This part takes the turning output of an oil-filled strain wave gear to the holder of a tool shaft's spline nut, and closes the gear's lower end.

Distances are below the gear's output face.

- Gear output ring: 60 mm outside, twelve M3 threads on a 54 mm circle; its face carries a 46 mm O-ring
- Fixed gear ring round it: 64 mm bore, which narrows to 60.6 mm from 2.5 mm above the face
- Motor shaft in the middle, turning 31 times as fast: a 35 mm ring nut down to 3 mm, then a 24 mm journal ending at 8 mm. Seal to use: 24 x 32 x 4 mm
- Holder: 49 mm flange, 11 mm down; the spline nut, 30 mm across, stands 2 mm proud of it and must be centred
- Peak torque 16 N m
- Tilt 38 N m, from 120 N sideways on the shaft's end, 319 mm below the holder joint
- No oil may leak
- 600 a year

Three things must share one axis: the gear ring, the seal and the spline nut. The part is turned, with the gear's recess and the seal's seat cut in one chucking.

A 60 mm recess, 2 mm deep, centres the gear ring. Its rim is 63 mm outside, which leaves 0.5 mm to the fixed ring. The flat floor inside closes on the O-ring. Below come a 37 mm space for the ring nut, the 32 mm seal seat and a 30 mm recess for the spline nut.

Twelve M3 screws pass a 4 mm flange into the gear. Six M3 threads on a 42.5 mm circle take the holder. At 38 N m of tilt the most loaded carries 4 × 38,000 / (6 × 42.5) = 596 N, well under an M3's preload of about 3 kN.

Those threads lie only 1.25 mm inside the 48 mm body, so I use C45 rather than aluminium. It is blackened.

CAD program (build123d, mm):

```python
"""Wrist output. z points up; the gear's output face lies at z = -26, and the holder joint at z = -37."""

import math
from collections import namedtuple
from build123d import *

OVERALL_H = 675
EASY = 0.1
LEAD_IN = 0.5
LOW_LEAD_IN = (0.3, 0.3)
Gear = namedtuple("Gear", "ratio od ring_z height inner_d teeth cup pilot outer_pcd outer_n first inner_pcd m outer_seal inner_seal")
WRIST_GEAR = Gear(30, 80, -2, 23, 60, 8, 43.2, 58, 72, 8, 22.5, 54, 3, 62, 46)
PILOT = 2
INNER_N = 12
GROOVE_W = 2
OUTPUT_D, OUTPUT_T, OUTPUT_FLANGE_D, OUTPUT_FLANGE_T = 48, 11, 63, 4  # it closes the wrist gear's toothed end
Bearing = namedtuple("Bearing", "bore od width")  # here it gives the size of a shaft seal
OUTPUT_SEAL = Bearing(24, 32, 4)
WRIST_PLATE_T = 3
WRIST_GEAR_Z = -WRIST_PLATE_T - WRIST_GEAR.height
WRIST_NUT_D = 35
HOLDER_Z = WRIST_GEAR_Z - OUTPUT_T
OUTPUT_SEAL_Z = HOLDER_Z + PILOT + 1
HOLDER_PCD = 42.5
SPLINE_NUT_D = 30
C_MOUNT = 25.4
UP = (0, 0, 1)
STAND, HANG = (Align.CENTER, Align.CENTER, Align.MIN), (Align.CENTER, Align.CENTER, Align.MAX)
PITCH = {3: 0.5, 4: 0.7, 5: 0.8, 6: 1, 8: 1.25, 12: 1, 15: 1, 17: 1, 25: 1.5, 26: 1, C_MOUNT: C_MOUNT / 32}
CLEAR = {3: 3.4, 4: 4.5, 5: 5.5, 10: 11}
Holes = namedtuple("Holes", "kind d depth along points")


def polar(radius, angle, z=0, x=0):
    return (x + radius * math.cos(math.radians(angle)), radius * math.sin(math.radians(angle)), z)


def circle_of(pcd, count, z, first=None, x=0):
    return [polar(pcd / 2, (180 / count if first is None else first) + 360 * k / count, z, x) for k in range(count)]


def inner_circle(gear, z):
    return circle_of(gear.inner_pcd, INNER_N, z, 0)


OUTPUT_HOLES = {
    "spline screws": Holes("through", CLEAR[3], OUTPUT_FLANGE_T, UP, inner_circle(WRIST_GEAR, WRIST_GEAR_Z - OUTPUT_FLANGE_T)),
    "holder screws": Holes("tapped", 3, 7, UP, circle_of(HOLDER_PCD, 6, HOLDER_Z, 0)),
}


def aim(point, along, back=0.0):
    """The place of a screw or drill whose -z points along the hole, so far back from its mouth."""
    return Plane(Vector(point) - Vector(along) * back, z_dir=-Vector(along)).location


def drilled_depth(holes):
    """A blind thread or reamed hole is drilled on past its end."""
    return holes.depth + {"tapped": 3 * PITCH.get(holes.d, 0), "reamed": 1.5}.get(holes.kind, 0)


def drilled_size(holes):
    reaming = (0.1 if holes.d < 5 else 0.2) * (holes.kind == "reamed")
    return round(holes.d - (PITCH[holes.d] if "tapped" in holes.kind else reaming), 1)


def drillings(*rows):
    """What these rows of holes take out of a piece."""
    cuts = []
    for holes in rows:
        with BuildPart() as cut:
            Cylinder(holes.d / 2, holes.depth, align=HANG)
            if holes.kind in ("tapped", "reamed"):
                Cylinder(drilled_size(holes) / 2, drilled_depth(holes), align=HANG)
            if holes.kind in ("seat", "opening"):
                Cone(holes.d / 2, holes.d / 2 + LEAD_IN, LEAD_IN, align=HANG)
        cuts += [aim(point, holes.along) * cut.part for point in holes.points]
    return cuts


def stepped(start, steps, outward):
    """A turned contour as radius, z. Corners that stand out get a lead-in.

    steps: (diameter, z where it ends); a third entry is that step's chamfer, or its ramp, which even a low step gets.
    """
    points = []
    for k, (d, end, *own) in enumerate(steps):
        for z, other, way in ((start, k - 1, 1), (end, k + 1, -1)):
            proud = outward * (d - steps[other][0]) / 2 if 0 <= other < len(steps) else d
            lead_in = own[0] if own else LEAD_IN
            deep, long, least = (*lead_in, lead_in[0]) if isinstance(lead_in, tuple) else (lead_in, lead_in, 1.8)
            points += [(d / 2 - outward * deep, z), (d / 2, z + way * long)][::way] if deep and proud > least else [(d / 2, z)]
        start = end
    return points


def turned(start, outside, inside=None):
    """The half section of a round piece, from its outer and inner steps; both rise along z from start."""
    with BuildSketch(Plane.XZ) as half:
        Polygon(*stepped(start, outside, 1), *stepped(start, inside or [(0, outside[-1][1])], -1)[::-1], align=None)
    return half.sketch


def wrist_output_profile():
    """From below: a recess that centres the spline nut, the seal's seat, room for the ring nut, and a recess for the circular spline."""
    rim = WRIST_GEAR_Z + PILOT
    inside = [
        (SPLINE_NUT_D, HOLDER_Z + PILOT + EASY, LOW_LEAD_IN), (27, OUTPUT_SEAL_Z, 0),
        (OUTPUT_SEAL.od, OUTPUT_SEAL_Z + OUTPUT_SEAL.width + 0.3, LOW_LEAD_IN),
        (WRIST_NUT_D + 2, WRIST_GEAR_Z), (WRIST_GEAR.inner_d, rim, LOW_LEAD_IN),
    ]
    return turned(HOLDER_Z, [(OUTPUT_D, WRIST_GEAR_Z - OUTPUT_FLANGE_T), (OUTPUT_FLANGE_D, rim)], inside)


profile = wrist_output_profile()
holes = OUTPUT_HOLES
flats = 0
groove = None

with BuildPart() as piece:
    revolve(profile, Axis.Z)
    if groove:
        with Locations((0, 0, groove[1])):
            Cylinder(groove[0] / 2, GROOVE_W, align=STAND, mode=Mode.SUBTRACT)
    if flats:
        Box(flats, flats, OVERALL_H, mode=Mode.INTERSECT)
    add(drillings(*holes.values()), mode=Mode.SUBTRACT)

result = piece.part
```
